Background: two guard hoops, one above the other, surround the tree on a portable tapping machine. An upright on each side joins them into one cage.

Requirements, with heights from the lower edge of the lower hoop:
- The hoops are 1.5 mm aluminium strip, 25 mm high, from 0 to 25 and from 170 to 195 mm. They lie against the upright's inner face. Each runs from the machine, in a curve of 180 mm radius, past the upright to an open end, 188 mm from it in a straight line.
- Each hoop has two 3.3 mm holes on the upright's centre line, at 6.5 and 18.5 mm above its own lower edge.
- The end of a 1.5 mm cross bar lies flat on the opposite, outer face, with one 3.3 mm hole at 182.5 mm.
- The machine, up to 8 kg, may be picked up by one hoop.
- Each joint can be reached from one side only: the hoops' from inside the cage, the cross bar's from outside.
- Outdoor use; 40 a year.

Joints that can be reached from one side only call for blind rivets, and these need a hollow post with flat faces. Square 6063-T6 tube, 15 x 15 x 1 mm, gives both and doesn't rust.

The tube is 13 mm wide inside. Rivets come in from opposite faces near the top, and each tail stands about 4 mm into the tube, so they don't meet. The tube's strength isn't the issue: 80 N at a hoop's open end, 188 mm away, bends it by at most 15 N m. Across its corners, where the section modulus is 173 mm³, that is 87 MPa, about half of the 170 MPa at which 6063-T6 yields.

The hoop's two rivets are weaker than the tube. They sit only 12 mm apart, and would take about 1.25 kN each if the whole moment went into the post; a 3.2 mm aluminium rivet shears at roughly 0.5 to 0.8 kN. The hoop itself carries part of the moment on to the machine, but how much is still open.

The hoop gives way even sooner. Because it curves, its open end lies 98 mm to the side of the line in which it leaves the upright, so 80 N there twists it with 7.9 N m. Aluminium strip of 25 x 1.5 mm that yields at 190 MPa stays bent from about 2 N m, or 21 N at the end. As drawn, the machine can't be picked up by a hoop's open end. The hoops must be marked to be gripped at the upright: a hand 50 mm from it leaves 4 N m, at most 0.33 kN on each rivet, and twists the strip with under 0.6 N m. How the rest of the cage takes the load is still open: lift one machine, loaded to 8 kg, by one hoop at the upright before the rest are riveted.

The post is sawn to 195 mm, flush with both hoops. Five 3.3 mm holes are drilled in a jig, each through one wall: four on the inner face and one on the outer, midway between the upper pair.

The part in CadQuery (millimetres):

```python
"""Band post."""

import cadquery as cq

RIVET_S = 3.2
RIVET_PLAY = 0.1
WALL = 1
TUBE_R = 1
BAND_H = 25
BAND_Z = (0, 170)
MOUNT_H = BAND_Z[1] + BAND_H
BAND_POST = 15
BAND_RIVET_Z = (6.5, 18.5)

SMALL_HOLE = RIVET_S + RIVET_PLAY

# A rectangular tube
post = (
    cq.Workplane("XY", origin=(0, -BAND_POST / 2, 0))
    .rect(BAND_POST, BAND_POST)
    .extrude(MOUNT_H)
    .edges("|Z")
    .fillet(TUBE_R)
    .faces(">Z")
    .workplane()
    .rect(BAND_POST - 2 * WALL, BAND_POST - 2 * WALL)
    .cutThruAll()
)

# Each hole goes through one wall of the tube
band_holes = (
    cq.Workplane("XZ")
    .pushPoints([(0, band + z) for band in BAND_Z for z in BAND_RIVET_Z])
    .circle(SMALL_HOLE / 2)
    .extrude(2 * WALL)
)
mount_hole = (
    cq.Workplane("XZ", origin=(0, -BAND_POST, 0))
    .center(0, MOUNT_H - BAND_H / 2)
    .circle(SMALL_HOLE / 2)
    .extrude(-2 * WALL)
)

result = post.cut(band_holes).cut(mount_hole)
```
